When a valve is fully open, its stem must stop against a seat that also seals behind the packing; this bushing is that seat. It screws upwards into a flat roof, M39 x 1.5 and 12 mm deep, inside a dome 80 mm across whose corner radius leaves 54 mm of flat. Above the thread is a plain 36 mm bore, and the packing must rest on the bushing 17 mm above the roof. The stem is 24 mm in diameter and widens downwards in a 45° cone to 32 mm; at full lift the cone starts 6.25 mm below the roof. It presses up with as much as 29 kN, in water, steam or oil at 63 bar. Only a socket can reach it. 1,500 a year.

I turn this from 304 bar, with bore and seat in one chucking so that the cone runs true to the stem.

The stem's thrust goes into a 48 mm collar bearing on the roof, which fits the 54 mm flat: 29 kN over the ring from 39 to 48 mm is 47 MPa. The thread therefore only holds the bushing up against the packing.

Neither the thread nor the bare collar is tight. On their own they would let the line's 63 bar creep into the packing space even with the stem hard on its seat, and whoever then opened the gland would meet it. So once the bushing is screwed home, and before any packing goes in, the collar gets a 2 mm TIG seal weld all round, on the 3 mm of flat left outside it. The roof is cast 304, so it takes the weld, which also locks the thread. To renew the seat, the weld must first be ground away. It is laid in the bonnet, so the model below is of the bushing alone.

The collar is 9 mm deep. Its lower 6 mm is a hexagon of 41 mm for the socket, and the 3 mm above stays round for the weld.

The bore is 24.5 mm, 0.25 mm a side off the stem, and opens at 45° to 29.5 mm at the bottom. That seat has 212 mm² of projected area, so 29 kN gives 137 MPa, under the 205 MPa yield. Above the thread a 35.8 mm pilot fills the plain bore and gives the packing a flat floor.

The part in OpenSCAD (millimetres):

```openscad
// Backseat bushing.

$fn = 180;
eps = 0.01;

BREAK = 0.5;
BOX_BORE = 36;
UNDERCUT_W = 2.5;
UNDERCUT_H = 1.1;

// M39 x 1.5
BUSH_THREAD = 39;
BUSH_THREAD_L = 12;
BUSH_L = 17;

// a round collar over a hexagon; once screwed home, the collar is seal-welded to the roof all round, 2 mm TIG
BUSH_HEAD_D = 48;
BUSH_HEAD_H = 9;
BUSH_FLATS = 41;
BUSH_FLATS_H = 6;

BUSH_BORE = 24.5;
BUSH_PLAY = 0.2;
BACKSEAT = 2.5;

// What is cut away to leave two flats.
module two_flats(flats, foot, height) {
    for (x = [-flats, flats])
        translate([x - flats / 2, -2 * flats, foot - eps])
            cube([flats, 4 * flats, height + eps]);
}

// From the packing's floor down to the head's underside and back up the bore, as (radius, z).
module bushing_outline() {
    pilot = (BOX_BORE - BUSH_PLAY) / 2;
    head = BUSH_HEAD_D / 2;
    crest = BUSH_THREAD / 2;
    root = crest - UNDERCUT_H;
    bore = BUSH_BORE / 2;

    polygon([
        [pilot, BUSH_L],
        [pilot, BUSH_THREAD_L],
        // fine thread, from its chamfered tip to the undercut at its shoulder
        [root, BUSH_THREAD_L],
        [crest, BUSH_THREAD_L - UNDERCUT_H],
        [crest, UNDERCUT_W],
        [root, UNDERCUT_W],
        [root, 0],
        // head
        [head, 0],
        [head, BREAK - BUSH_HEAD_H],
        [head - BREAK, -BUSH_HEAD_H],
        // backseat and bore
        [bore + BACKSEAT, -BUSH_HEAD_H],
        [bore, BACKSEAT - BUSH_HEAD_H],
        [bore, BUSH_L]
    ]);
}

module bushing() {
    difference() {
        rotate_extrude() bushing_outline();
        for (angle = [0, 60, 120])  // a hexagon, since only a socket reaches into the dome
            rotate([0, 0, angle])
                two_flats(BUSH_FLATS, -BUSH_HEAD_H, BUSH_FLATS_H);
    }
}

bushing();
```
